This lever takes the steering servo's push to a bellcrank and slips when a wheel hits something. Heights are from the tip of the crank's wedge, positive up; the datum line is the crank's upright axis.

- Wedge: points down, runs fore and aft across a 13 mm hub, flanks rising at 35°. The crank's underside is at +4.
- Crank tube: 8.3 mm at +4, thinning downward by 0.6° a side.
- Spring: 15.5 mm outside, 1.5 mm wire, pushing up with 42 N at −1.5. Its lower seat is at −13.5.
- Servo link: a ball 7 mm high seats at +2, 24 mm to the left of the axis, held by a 2.9 x 13 tapping screw from above.

The link pulls with up to 35 N. Your part must be free to drop 3.5 mm as it slips, and must return by itself. Grit and fuel get everywhere. Quantity: 10,000 a year.

The link pulls above the arm and tries to tilt it on the tube, which would jam the slip. So the bore is long: a sleeve reaches 8.5 mm below the arm, giving 10 mm of guide under the vee's valley and nearly 13 mm at its flanks. It tapers with the tube, from 8.15 mm at the foot. The sleeve is 12 mm outside, to pass within the spring's 12.5 mm, and ends 3.5 mm above the spring's lower seat.

The hub carries a vee to match the wedge. A 15.8 mm flange under it takes the spring's end. All this is one moulding in PA6-GF30, which is stiff and slides on the greased wedge.

The arm is 6 mm wide and 3.5 mm thick. At its root 35 N × 17.5 mm / 21 mm³ gives 29 MPa. A boss under the eye makes it 6.5 mm deep for the 6 mm of screw that passes the ball.

The model, in OpenSCAD:

```openscad
// Saver arm. z is the height above the ground, which puts the tip of the crank's wedge at 66.5; x (rearward) and y (the left is -y) start at the crank's axis.

$fn = 96;
eps = 0.01;

DRAFT = 1;
PIN_DRAFT = 0.6;
PILOT = 2.3;
CRANK_ARM_Z = 73.5;
CRANK_ARM_T = 3;
SAVER_ARM = 24;
SAVER_Z = [65, 68.5];
SAVER_D = 13;
SAVER_VALLEY = 66.5;
SAVER_FLANK = 35;
SAVER_DROP = 3.5;
SAVER_TUBE = 8.3;

SAVER_SPRING = [15.5, 1.5, 12];
SAVER_SEAT = SAVER_Z[0] - SAVER_SPRING[2];
SAVER_CREST = CRANK_ARM_Z - CRANK_ARM_T - 0.4;

// A disc drawn from start to end, narrowing by the draft.
module pad_disc(d, start, end, y = 0) {
    h = abs(end - start);
    translate([0, y, start])
        rotate([end < start ? 180 : 0, 0, 0])
            cylinder(h = h, r1 = d / 2, r2 = d / 2 - h * tan(DRAFT));
}

// A box drawn upward from start to end, narrowing by the draft.
module pad_box(x0, x1, y0, y1, start, end) {
    size = [x1 - x0, y1 - y0];
    inset = 2 * (end - start) * tan(DRAFT);
    translate([(x0 + x1) / 2, (y0 + y1) / 2, start])
        linear_extrude(height = end - start, scale = [1 - inset / size[0], 1 - inset / size[1]])
            square(size, center = true);
}

// A moulded hole, d across at its floor, which widens toward its mouth.
module core_pin(mouth, floor_z, d, y = 0) {
    h = abs(mouth - floor_z);
    slope = tan(PIN_DRAFT);
    translate([0, y, floor_z])
        rotate([mouth < floor_z ? 180 : 0, 0, 0])
            translate([0, 0, -eps])
                cylinder(h = h + 2 * eps, r1 = d / 2 - eps * slope, r2 = d / 2 + (h + eps) * slope);
}

// One greased vee right across the hub. Under 42 N of spring it gives at 0.3 to 0.5 N m, where the servo stalls at 0.85,
// and it centres from 50 degrees each way, at which the arm's sleeve meets the spring's seat.
module saver_vee(grow) {
    half = SAVER_D / 2 + 1;
    valley = SAVER_VALLEY - grow;
    top = valley + half * tan(SAVER_FLANK);
    rotate([90, 0, 90])
        translate([0, 0, -half])
            linear_extrude(height = 2 * half)
                polygon([[0, valley], [half, top], [-half, top]]);
}

// It tapers with the bellcrank's tube.
module saver_bore() {
    core_pin(SAVER_CREST, SAVER_SEAT + SAVER_DROP, SAVER_TUBE - 0.15);
}

difference() {
    union() {
        difference() {
            pad_disc(SAVER_D, SAVER_Z[0], SAVER_CREST);
            saver_vee(0.02);
        }
        pad_disc(SAVER_SPRING[0] + 0.3, SAVER_Z[0], SAVER_VALLEY - 0.2);
        pad_box(-3, 3, -SAVER_ARM, -5, SAVER_Z[0], SAVER_Z[1]);
        pad_disc(7, SAVER_Z[0], SAVER_Z[1], -SAVER_ARM);
        pad_disc(6.8, SAVER_Z[0], SAVER_Z[1] - 6.5, -SAVER_ARM);
        pad_disc(SAVER_SPRING[0] - 2 * SAVER_SPRING[1] - 0.5, SAVER_Z[0], SAVER_SEAT + SAVER_DROP);  // a long sleeve, so that the link does not cock it
    }
    saver_bore();
    for (z = [SAVER_Z[1], SAVER_Z[1] - 6.5])
        core_pin(z, SAVER_Z[0], PILOT, -SAVER_ARM);
}
```
